A roller cage in a linear guide can creep along its rails. This piece sits on the end of the moving rail and pushes the cage back.

Everything is measured from the M4 thread in the rail's end. The rail's running face is 10.5 mm to one side, and the fixed rail begins 3 mm beyond it. The cage is 2.6 mm thick and 14 mm high, centred in that gap and level with the thread. The stop must catch it and must never touch the fixed rail, even when it shifts on its screw. Above, the flat underside of a cap lies 8.5 mm away. Below, the floor is 11.5 mm away. On the side away from the cage, the cap's foot is 8 mm off, with a 4 mm radius in its corner.

A skidding cage pushes outward with about 300 N. 1,200 a year.

A flat plate does all of this, so it is laser-cut from 3 mm stainless 304 and tumbled, with no bends and no tooling.

It reaches 12.5 from the screw. That covers 1.8 of the cage's 2.6 and leaves 1 to the fixed rail.

One screw would normally let it turn. The plate is 17 high with the hole at mid-height, so its upper edge lies along the cap's underside, and the cap keeps it square. The 4.5 hole lets it shift a little, and the 1 mm is there for that and for the small turn that remains.

The corners are rounded to 2, which clears the radius at the cap's foot. The total width is 18.5.

The cage pushes about 8 mm outside the edge of the screw's head: 300 x 8.1 = 2.4 N m on a section of 17 x 3, or 95 MPa, under half the yield.

The model, in FreeCAD:

```python
"""Cage stop. Its upper edge lies against the cap, so one screw holds it."""

import FreeCAD as App
import Part
from FreeCAD import Vector

CLEARANCE = {4: 4.5, 5: 5.5, 6: 6.6, 8: 9}
RAIL_GAP = 3  # between a long and a short rail
RAIL_HOLE = 10.5
CAGE_STOP_W, CAGE_STOP_H, CAGE_STOP_T, CAGE_STOP_R = 18.5, 17, 3, 2
CAGE_STOP_GAP = 1  # clear of the long rail, however the stop shifts and turns on its screw
CAGE_STOP_REACH = RAIL_HOLE + RAIL_GAP - CAGE_STOP_GAP  # from its screw across the cage's end
SMALL_SCREW = 4

stop = Part.makeBox(
    CAGE_STOP_W, CAGE_STOP_H, CAGE_STOP_T,
    Vector(CAGE_STOP_REACH - CAGE_STOP_W, -CAGE_STOP_H / 2, 0),
)
corners = [e for e in stop.Edges if e.BoundBox.ZLength > CAGE_STOP_T / 2]
stop = stop.makeFillet(CAGE_STOP_R, corners)
stop = stop.cut(Part.makeCylinder(CLEARANCE[SMALL_SCREW] / 2, CAGE_STOP_T))

result = stop
Part.show(result)
```
